An attendant steers and pushes the wheelchair by this bar, which forms the top of the welded backrest frame. It joins two upright tube ends, 22 mm in diameter with a 1.5 mm wall, 314 mm apart and 885 mm above the floor; a 16 mm cross tube meets the uprights 32 mm above those joints, and the back leans 13 degrees rearward. The grip should stand clear behind the cushion, between 950 and 1,100 mm above the floor. Hands may load it with 470 N forward or rearward, 201 mm above the joints along the back; 1,500 a year, used outdoors.

I continue the frame's own tube, 22 × 1.5 mm in S235, so the joints are plain butt welds between equal ends. One CNC-bent piece forms both uprights and the grip, and no weld lies where the hands are.

The uprights run straight past the cross tube, then turn back and slightly inward. The grip's centre ends 164 mm behind the uprights and about 1,045 mm above the floor. Roughly 200 mm of it is straight.

At the joints 470 N × 201 mm gives 47 N m in each leg. The tube's section modulus is 464 mm³, so the stress is about 102 MPa.

All four bends have a 45 mm radius, about twice the diameter, so one die makes them. At least 95 mm of straight tube lies between neighbouring bends for clamping. Small holes vent the tube, which welding closes.

The part in CadQuery (millimetres):

```python
"""Push bar. z runs up along the leaning back, x forward and square to it; the joints lie at z = 330."""

import math
import cadquery as cq

SIDES = (-1, 1)  # right, left

HOOP_X, HOOP_W, HOOP_D, HOOP_WALL, HOOP_R, HOOP_SEAM = -2, 157, 22, 1.5, 45, 330


def both_sides(half):
    return half + [(x, -y, z) for x, y, z in half[::-1]]


PUSH_BAR = both_sides([(HOOP_X, -HOOP_W, HOOP_SEAM), (HOOP_X, -HOOP_W, 484), (-166, -140, 531)])
VENT_AT = cq.Vector(*PUSH_BAR[1]) + (cq.Vector(*PUSH_BAR[2]) - cq.Vector(*PUSH_BAR[1])).normalized() * 48


def rounded_path(points, r):
    """A wire of straight lines and rounded corners."""
    ps = [cq.Vector(*p) for p in points]
    edges, start = [], ps[0]
    for before, p, after in zip(ps, ps[1:], ps[2:]):
        u, v = (p - before).normalized(), (after - p).normalized()
        turn = u.getAngle(v)
        cut = r * math.tan(turn / 2)
        a, b = p - u * cut, p + v * cut
        middle = p + (v - u).normalized() * (cut * math.tan(turn / 4))
        edges += [cq.Edge.makeLine(start, a), cq.Edge.makeThreePointArc(a, middle, b)]
        start = b
    edges.append(cq.Edge.makeLine(start, ps[-1]))
    return cq.Wire.assembleEdges(edges)


def make_push_bar():
    bar = (
        cq.Workplane("XY", origin=PUSH_BAR[0])
        .circle(HOOP_D / 2)
        .circle(HOOP_D / 2 - HOOP_WALL)
        .sweep(rounded_path(PUSH_BAR, HOOP_R))
    )
    for s in SIDES:
        vent = (
            cq.Workplane("XZ", origin=(VENT_AT.x, -s * VENT_AT.y, VENT_AT.z))
            .circle(4 / 2)
            .extrude(HOOP_D / 2 + 0.3, both=True)
        )
        bar = bar.cut(vent)
    return bar


result = make_push_bar()
```
